Robot users plug their gripper's air and signals in beside the elbow. This part holds the four connectors there, facing forwards.

Neighbours:
- A vertical machined pad, which looks sideways, with two M5 threads one above the other, 26 mm apart and 10 mm deep. A cover on the same pad begins 9 mm behind the threads.
- Two air unions: M16 thread, 21 mm across flats, held by a nut.
- Two sockets: body Ø18 mm, flange 26 mm square, four M3 screws on a 19 mm square. Their backs can't be reached with a nut.

All connectors need finger room, and their lines leave at the back. Somebody will lean on the bracket: assume 150 N forwards at its outer edge. Coolant splashes it. The order is for 600 a year.

A plate facing forwards and a foot on the pad make a simple angle: one bend in 4 mm S355, laser-cut and painted.

The leg is 75 mm long and 69 mm high. It holds the connectors two by two, the unions above and the sockets below, with 37 mm between the rows. Sockets are 33 mm apart, which leaves 7 mm between their flanges; unions are 31 mm apart. The M3 holes are tapped in the sheet, so the sockets need no nuts.

The foot is 21 mm deep and runs the full height. It turns backwards, where its two M5 heads are out of the way of the plugs. Its two holes begin 3 mm from the bend, less than the sheet's thickness. Cut in the flat sheet, they would be pulled out of round, so the laser leaves them out, and they are drilled after bending and before painting, from the pad's side, where nothing is in the drill's way.

The weakest section passes through the inner pair of holes, 51 mm from the edge, with 34 mm of metal left. There 150 × 51 / (34 × 4² / 6) = 84 MPa, about a quarter of the yield strength.

CAD program (build123d, mm):

```python
"""Port bracket, drawn lying on its front: forwards is -z, up is +y, and the pad's face is x = 0.

SIDE_PAD_X, PORT_X, PORT_Y, PORT_Z and PORT_SCREWS are places on the robot, where y runs backwards and z up.
"""

from typing import NamedTuple
from build123d import *

X, Y, Z, ORIGIN = Vector(1, 0, 0), Vector(0, 1, 0), Vector(0, 0, 1), Vector(0, 0, 0)
CUT = Mode.SUBTRACT
STOCK = 3  # with 1 more, how far a hole's cutting tool stands out of the face
SHEET = 4
PITCH = {3: 0.5, 4: 0.7, 5: 0.8, 6: 1, 8: 1.25, 10: 1.5, 12: 1.75}
CLEAR = {3: 3.4, 4: 4.5, 5: 5.5, 6: 6.6, 8: 9, 10: 11, 12: 13.5}
AIR_UNION = (16, 21)
SIDE_PAD_X = -91
PORT_Y, PORT_X, PORT_Z = -176, -166, (78, 147)


def plane(at, way):
    across = Y if abs(way.X) > 0.5 else X
    return Plane(Vector(at), x_dir=across - way * across.dot(way), z_dir=way)


def outline(points):
    """A face from corners (u, v) or (u, v, radius)."""
    face = Face(Wire.make_polygon([p[:2] for p in points]))
    for u, v, r in (p for p in points if len(p) == 3):
        face = face.fillet_2d(r, [face.vertices().sort_by_distance((u, v, 0))[0]])
    return face if face.normal_at().Z > 0 else -face


def turned(points, at=ORIGIN, way=Z):
    """A profile of (radius, height) revolved about way."""
    return plane(at, way) * Solid.revolve(Plane.XZ * outline(points), 360, Axis.Z)


def prism(face, z0, z1, at=ORIGIN, way=Z):
    return plane(at, way) * Pos(0, 0, z0) * Solid.extrude(face, Z * (z1 - z0))


def oblong(u0, u1, v0, v1, r=0):
    return outline([(u, v, r) if r else (u, v) for u, v in ((u0, v0), (u1, v0), (u1, v1), (u0, v1))])


class Holes(NamedTuple):
    """Holes of one size; way points out of the metal. kind: drilled, tapped, reamed, or flat for a counterbore."""
    at: list
    way: Vector
    d: float
    depth: float
    kind: str = "drilled"
    fine: float = 0  # pitch, if not coarse
    passage: float = 0  # depth of the tapping hole, if it goes on
    sink: float = 0  # diameter of a countersink

    @property
    def pitch(self):
        return self.fine or PITCH[self.d]

    @property
    def core(self):
        return round(self.d - self.pitch, 1) if self.kind == "tapped" else self.d

    @property
    def drilled(self):
        return self.passage or self.depth + (2.5 * self.pitch if self.kind == "tapped" else 0)

    def tools(self):
        r, core = self.d / 2, self.core / 2
        point = [(0, -self.drilled - (0 if self.kind == "flat" else 0.6 * core))]
        below = [(core, -self.depth), (core, -self.drilled)] if self.kind == "tapped" else []
        above = [(self.sink / 2, STOCK + 1), (self.sink / 2, 0), (r, r - self.sink / 2)] if self.sink else [(r, STOCK + 1)]
        tool = turned([(0, STOCK + 1), *above, (r, -self.depth), *below, *point])
        return [place * tool for place in self.places()]

    def places(self, lift=0):
        return [plane(p + self.way * lift, self.way).location for p in self.at]

    def threads(self):
        return [{"male": False, "d": self.d, "pitch": self.pitch, "from": list(p), "to": list(p - self.way * self.depth)} for p in self.at]


def tapped(at, way, d, depth):
    return Holes(at, way, d, depth, "tapped")


def through(at, way, screw, depth):
    return Holes(at, way, CLEAR[screw], depth + 1)


def machine(features):
    """Cuts seats, flats and holes from the part being built."""
    for feature in features.values() if isinstance(features, dict) else features:
        add(feature.tools(), mode=CUT, clean=False)


PORT_SCREWS = [Vector(SIDE_PAD_X, PORT_Y + 14, z) for z in (112, 138)]


class Angle(NamedTuple):
    """A bent bracket: the leg lies on z = 0 and runs along x, the foot stands on x = 0."""
    leg: list
    holes: list


BEND_R, BRACKET_FOOT = 4, 21
PORT_MID, PORT_HALF, PORT_LENGTH = sum(PORT_Z) / 2, (PORT_Z[1] - PORT_Z[0]) / 2, SIDE_PAD_X - PORT_X
PORT_UNIONS, PORT_SOCKETS = [(x, 18.5) for x in (24, 55)], [(x, -18.5) for x in (24, 57)]
USER_SOCKET_PITCH = 19
USER_SOCKET_D = 18
USER_SOCKET_SCREWS = tapped([Vector(x + u * USER_SOCKET_PITCH / 2, y + v * USER_SOCKET_PITCH / 2, 0) for x, y in PORT_SOCKETS for u in (-1, 1) for v in (-1, 1)], -Z, 3, SHEET + 2)
PORT_BRACKET = Angle([(0, -PORT_HALF), (PORT_LENGTH, -PORT_HALF, 3), (PORT_LENGTH, PORT_HALF, 3), (0, PORT_HALF)],
                     [Holes([Vector(p) for p in PORT_UNIONS], -Z, AIR_UNION[0] + 0.5, SHEET + 1), Holes([Vector(p) for p in PORT_SOCKETS], -Z, USER_SOCKET_D + 0.5, SHEET + 1),
                      through([Vector(0, p.Z - PORT_MID, p.Y - PORT_Y) for p in PORT_SCREWS], -X, 5, SHEET), USER_SOCKET_SCREWS])  # the foot's two M5 holes are left out of the flat cut, and drilled after bending
angle = PORT_BRACKET

half, bend = angle.leg[-1][1], BEND_R + SHEET
section = outline([(0, 0, bend), (bend + 1, 0), (bend + 1, SHEET), (SHEET, SHEET, BEND_R), (SHEET, BRACKET_FOOT), (0, BRACKET_FOOT)])
with BuildPart() as bracket:
    extrude(outline(angle.leg) & oblong(bend, 200, -100, 100), SHEET, dir=Z)
    add(prism(section, -half, half, way=-Y))
    machine(angle.holes)

result = bracket.part
```
